Two of these carriers hang in each centrifuge rotor, 4,000 a year, and swing floor-outward by 90° as it reaches 4,000 rpm, for 40,000 runs. The datum is the midpoint between the two pivot pins, 88 mm from the spin axis: greased 20 mm journals run from 84 to 89.5 mm out on each side, between 22 mm heads reaching in to 82 mm and the rotor's arms at 89.5 mm, and the carrier must drop onto them from above and lift off again. It holds a tray with a 158 x 105 mm base 41 mm below the datum and lugs reaching 84.6 mm to each side, whose underside can follow the floor and which presses on it with 16.3 kN at speed; a 29 mm radius hub stands on the spin axis, the bench lies 53 mm below the datum, and the bowl is 400 mm across.

Its own mass is thrown outward too, so thin, strong sheet wins: 4 mm stainless 17-4PH, laser-cut, pressed, welded at the corners, aged and coated.

Each end wall rises into an ear with a slot open at the bottom. The slot turns with the bucket, so the pull always enters its closed end, 20.1 mm across. Notches 25 mm wide let the pin heads through the floor.

At 0.97 kg the bucket adds 21.1 kN, so each ear carries 18.7 kN. Bearing is 18.7 kN / (20 x 4 mm) = 234 MPa.

A flat floor alone, 0.63 kg, would add 14.5 kN of its own to the tray's 16.3 kN. Over the 174 mm between the ears that makes 30.8 kN x 174 mm / 8 = 670 N·m, and on a section of 114 x 4² / 6 = 304 mm³ about 2,200 MPa, more than 17-4PH bears however it is aged. Rims 23 mm high and two beads 7 mm deep stiffen it; the beads stay 1 mm off the bench. Outside it is 178 x 114 mm, with 0.5 mm to each arm and 2 mm to the hub.

Rounded openings separate the bends at the corners. Each long rim has two small tabs; their roots and the floor notches are the points to watch in cycle tests.

CAD program (FreeCAD, mm):

```python
"""Bucket, upright as it hangs at rest.

The origin is the middle of the flat floor's underside, 45 mm (HANG) below the midpoint between the pivot pins.
X runs from ear to ear, Z up; the beads reach below Z = 0.
"""

import math

import FreeCAD as App
import Part
from FreeCAD import Vector

JOURNAL_D = 20
BUCKET_L, BUCKET_W, SHEET_T, BEND_R, BUCKET_RIM, BUCKET_CORNER = 178, 114, 4, 6, 23, 4
WELD_R = 3  # fillet inside each corner seam
OPENING_R = 3  # corners of the opening under each seam
BEND_OUT = BEND_R + SHEET_T
HANG, EAR_H, EAR_TOP_W, EAR_ANGLE, EAR_R, EAR_FOOT_R = 45, 67, 37, 24, 13, 10
SADDLE_D, NOTCH_W, NOTCH_X, NOTCH_R = JOURNAL_D + 0.1, 25, 75, 8
SADDLE_Z = HANG - (SADDLE_D - JOURNAL_D) / 2
TAB_X, TAB_FOOT, TAB_TOP, TAB_H, TAB_R = 13, 8, 3, 6, 4
BEAD_Y, BEAD_L, BEAD_W, BEAD_H, BEAD_SLOPE, BEAD_R = 27, 150, 34, 7, 35, 8  # two beads pressed down in the floor


def block(length, width, height, z=0):
    """A box centred on the Z axis, standing at height z."""
    return Part.makeBox(length, width, height, Vector(-length / 2, -width / 2, z))


def bowl(length, width, z, radius):
    """A block as high as the rim, with its bottom edges rounded."""
    solid = block(length, width, BUCKET_RIM, z)
    return solid.makeFillet(radius, [e for e in solid.Edges if e.CenterOfMass.z < z + 0.01])


def rounded_face(corners):
    """A flat face from its corners, each a point and a radius."""
    bends = []
    for i, (point, radius) in enumerate(corners):
        back = (corners[i - 1][0] - point).normalize()
        ahead = (corners[(i + 1) % len(corners)][0] - point).normalize()
        half = back.getAngle(ahead) / 2
        reach = radius / math.tan(half)
        middle = point + (back + ahead).normalize() * (radius / math.sin(half) - radius)
        bends.append((point + back * reach, middle, point + ahead * reach))
    edges = []
    for i, (start, middle, end) in enumerate(bends):
        edges.append(Part.LineSegment(bends[i - 1][2], start).toShape())
        if corners[i][1]:
            edges.append(Part.Arc(start, middle, end).toShape())
    return Part.Face(Part.Wire(edges))


def rounded_rectangle(length, width, radius, center=Vector(0, 0, 0)):
    """A horizontal rectangle with rounded corners."""
    x, y = length / 2, width / 2
    return rounded_face([(center + Vector(*p), radius) for p in ((-x, -y, 0), (x, -y, 0), (x, y, 0), (-x, y, 0))])


def ear_outline():
    """An end wall of the bucket above its bend: across, and up from the bucket's underside."""
    x = BUCKET_L / 2 - SHEET_T
    foot = EAR_TOP_W / 2 + (EAR_H - BUCKET_RIM) * math.tan(math.radians(EAR_ANGLE))
    half = [(BUCKET_W / 2, BEND_OUT, 0), (BUCKET_W / 2, BUCKET_RIM, 0),
            (foot, BUCKET_RIM, EAR_FOOT_R), (EAR_TOP_W / 2, EAR_H, EAR_R)]
    corners = half + [(-y, z, r) for y, z, r in reversed(half)]
    ear = rounded_face([(Vector(x, y, z), r) for y, z, r in corners])

    saddle_left, saddle_right = Vector(x, -SADDLE_D / 2, SADDLE_Z), Vector(x, SADDLE_D / 2, SADDLE_Z)
    sides = Part.makePolygon([saddle_left, Vector(x, -NOTCH_W / 2, BEND_OUT),
                              Vector(x, NOTCH_W / 2, BEND_OUT), saddle_right])
    saddle = Part.Arc(saddle_right, Vector(x, 0, SADDLE_Z + SADDLE_D / 2), saddle_left).toShape()
    notch = Part.Face(Part.Wire(sides.Edges + [saddle]))
    return ear.cut(notch).Faces[0]


def rim_outline():
    """A long wall of the bucket above its bend, with its two tabs."""
    x, y = BUCKET_L / 2 - SHEET_T, BUCKET_W / 2 - SHEET_T
    corners = [(-x, BEND_OUT, 0), (x, BEND_OUT, 0), (x, BUCKET_RIM, 0)]
    for tab_x in (TAB_X, -TAB_X):
        corners += [(tab_x + TAB_FOOT / 2, BUCKET_RIM, TAB_R), (tab_x + TAB_TOP / 2, BUCKET_RIM + TAB_H, 0),
                    (tab_x - TAB_TOP / 2, BUCKET_RIM + TAB_H, 0), (tab_x - TAB_FOOT / 2, BUCKET_RIM, TAB_R)]
    corners.append((-x, BUCKET_RIM, 0))
    return rounded_face([(Vector(px, y, pz), r) for px, pz, r in corners])


def floor_beads():
    """The two beads that deepen the bucket's section between its ears, hanging below the origin."""
    x = (BEAD_L - BEAD_W) / 2
    bottom = BEAD_W / 2 - BEAD_H / math.tan(math.radians(BEAD_SLOPE))
    section = Part.Face(Part.makePolygon([Vector(x, 0, 0), Vector(x, -BEAD_W / 2, 0), Vector(x, -bottom, -BEAD_H),
                                          Vector(x, 0, -BEAD_H), Vector(x, 0, 0)]))
    end = section.revolve(Vector(x, 0, 0), Vector(0, 0, 1), 180)
    half = section.extrude(Vector(-2 * x, 0, 0)).fuse(end)
    bead = half.fuse(half.rotated(Vector(0, 0, 0), Vector(0, 0, 1), 180)).removeSplitter()

    floor = block(BUCKET_L, BUCKET_W, SHEET_T)
    beads = floor.multiFuse([bead.translated(Vector(0, y, 0)) for y in (BEAD_Y, -BEAD_Y)]).removeSplitter()
    edges = []
    for e in beads.Edges:
        c = e.CenterOfMass
        level = abs(c.z) < 0.01 or abs(c.z + BEAD_H) < 0.01
        if level and abs(c.x) < BUCKET_L / 2 - 1 and abs(c.y) < BUCKET_W / 2 - 1:
            edges.append(e)
    return beads.makeFillet(BEAD_R, edges).cut(floor)


def corner_reliefs():
    """The room of the four openings where the bucket's bends meet."""
    relief = block(2 * BEND_OUT, 2 * BEND_OUT, 2 * BEND_OUT, -BEND_OUT)
    relief = relief.makeFillet(OPENING_R, relief.Edges)
    return [relief.translated(Vector(x, y, 0))
            for x in (-BUCKET_L / 2, BUCKET_L / 2) for y in (-BUCKET_W / 2, BUCKET_W / 2)]


ear, rim, beads, reliefs = ear_outline(), rim_outline(), floor_beads(), corner_reliefs()
inner_l, inner_w = BUCKET_L - 2 * SHEET_T, BUCKET_W - 2 * SHEET_T

# floor and bends, open at the corners
bucket = bowl(BUCKET_L, BUCKET_W, 0, BEND_OUT).cut(bowl(inner_l, inner_w, SHEET_T, BEND_R))
bucket = bucket.common(block(2 * BUCKET_L, 2 * BUCKET_W, 2 * BEND_OUT, -BEND_OUT))
for relief in reliefs:
    bucket = bucket.cut(relief)

# the pins' heads pass through the floor
for x in (BUCKET_L / 2, -BUCKET_L / 2):
    opening = rounded_rectangle(BUCKET_L - 2 * NOTCH_X, NOTCH_W, NOTCH_R, Vector(x, 0, 0))
    bucket = bucket.cut(opening.extrude(Vector(0, 0, BEND_OUT)))

ear_wall = ear.extrude(Vector(SHEET_T, 0, 0))
rim_wall = rim.extrude(Vector(0, SHEET_T, 0))
walls = [ear_wall, ear_wall.translated(Vector(SHEET_T - BUCKET_L, 0, 0)),
         rim_wall, rim_wall.translated(Vector(0, SHEET_T - BUCKET_W, 0))]
bucket = bucket.multiFuse(walls).removeSplitter()

# the corners carry load: welded through, filleted inside and dressed round
weld_h = BUCKET_RIM - BEND_OUT
room = rounded_rectangle(inner_l, inner_w, WELD_R, Vector(0, 0, BEND_OUT)).extrude(Vector(0, 0, weld_h))
welds = block(inner_l, inner_w, weld_h, BEND_OUT).cut(room)
bucket = bucket.multiFuse(welds.Solids).removeSplitter()
bucket = bucket.common(rounded_rectangle(BUCKET_L, BUCKET_W, BUCKET_CORNER).extrude(Vector(0, 0, EAR_H)))

bucket = bucket.multiFuse(beads.Solids).removeSplitter()
bucket = bucket.cut(beads.translated(Vector(0, 0, SHEET_T)))

result = bucket.removeSplitter()
Part.show(result)
```
